- Holds a small loudspeaker face down in the floor of an indoor camera, so that it neither buzzes nor leaks sound past its rim.
- Datum: the tips of two 4.4 mm posts at (±18.5, 0), with the speaker's axis at the origin and z up. Each post has a 1.6 mm pilot hole for a 2 x 6 mm thread-forming screw.
- Speaker: 28 mm across. The back of its flange, 2.3 mm wide, lies at z −1.3; inside that the basket is 23.4 mm across, and the magnet ends at z 2.6.
- Foam under the speaker must stay squeezed by 0.5 mm.
- A wall round the speaker, 28.4 mm inside, ends at z −1.4.
- A motor hangs over the middle, its underside at z 4.6.
- 100,000 a year, fitted by hand from above.

Pressing on the flange all the way round squeezes the foam evenly; two separate clips would load it at two points. So this is a ring with two ears, moulded in ABS and parted at its upper face.

The plate is 1.6 mm thick and 30 mm across, and its ears rest on the posts. A rim goes down 1.3 mm to the flange, where it reaches 13.8 mm radius and so clears the surrounding wall. When the ears seat on the posts, the foam is at its set thickness, however hard the screws are driven.

The bore is 24.4 mm and leaves 0.5 mm round the basket. The magnet passes through it, so the clamp adds nothing to the height: its top at z 1.6 is below the magnet's back and 3 mm under the motor.

CAD program (FreeCAD, mm):

```python
"""Speaker clamp."""

import FreeCAD as App
import Part
from FreeCAD import Vector

SOLE_Z = 1.2
WALL = 1.8
PLATE = 1.6
FIT = 0.1
ROOT_R = 0.4
CLEAR_D = 2.2
EAR_D = 5.6
FLOOR_Z = SOLE_Z + WALL
SPEAKER_D = 28  # outside diameter
SPEAKER_RIM = 2  # width of the gasket on the rim
SPEAKER_RIM_H = 0.6  # gasket thickness
SPEAKER_FLANGE = SPEAKER_RIM_H + 0.5
GASKET_Z = FLOOR_Z + 1
SPEAKER_Z = GASKET_Z + 1
CLAMP_Z, CLAMP_HOLES = 7.4, [(18.5, 0), (-18.5, 0)]


def slot(length, width, height):
    """A slot with that length between its end centres."""
    x, r = length / 2, width / 2
    outline = Part.Wire([
        Part.LineSegment(Vector(-x, -r, 0), Vector(x, -r, 0)).toShape(),
        Part.Arc(Vector(x, -r, 0), Vector(x + r, 0, 0), Vector(x, r, 0)).toShape(),
        Part.LineSegment(Vector(x, r, 0), Vector(-x, r, 0)).toShape(),
        Part.Arc(Vector(-x, r, 0), Vector(-x - r, 0, 0), Vector(-x, -r, 0)).toShape(),
    ])
    return Part.Face(outline).extrude(Vector(0, 0, height))


def roots(part, radius, z):
    """The inside corners on that level."""
    return [
        edge for edge in part.Edges
        if isinstance(edge.Curve, Part.Circle)
        and abs(edge.Curve.Radius - radius) < 0.01
        and abs(edge.Curve.Center.z - z) < 0.01
    ]


bore, drop = SPEAKER_D / 2 - SPEAKER_RIM + 0.2, SPEAKER_Z + SPEAKER_FLANGE - CLAMP_Z

clamp = Part.makeCylinder(SPEAKER_D / 2 + 1, PLATE)
clamp = clamp.fuse(slot(2 * CLAMP_HOLES[0][0], EAR_D, PLATE))
for x, y in CLAMP_HOLES:
    clamp = clamp.cut(Part.makeCylinder(CLEAR_D / 2, PLATE + 2, Vector(x, y, -1)))
clamp = clamp.fuse(Part.makeCylinder(bore + PLATE, -drop, Vector(0, 0, drop))).removeSplitter()
clamp = clamp.makeFillet(ROOT_R, roots(clamp, bore + PLATE, 0))
clamp = clamp.cut(Part.makeCone(bore + FIT, bore, PLATE - drop, Vector(0, 0, drop)))

result = clamp.removeSplitter()
Part.show(result)
```
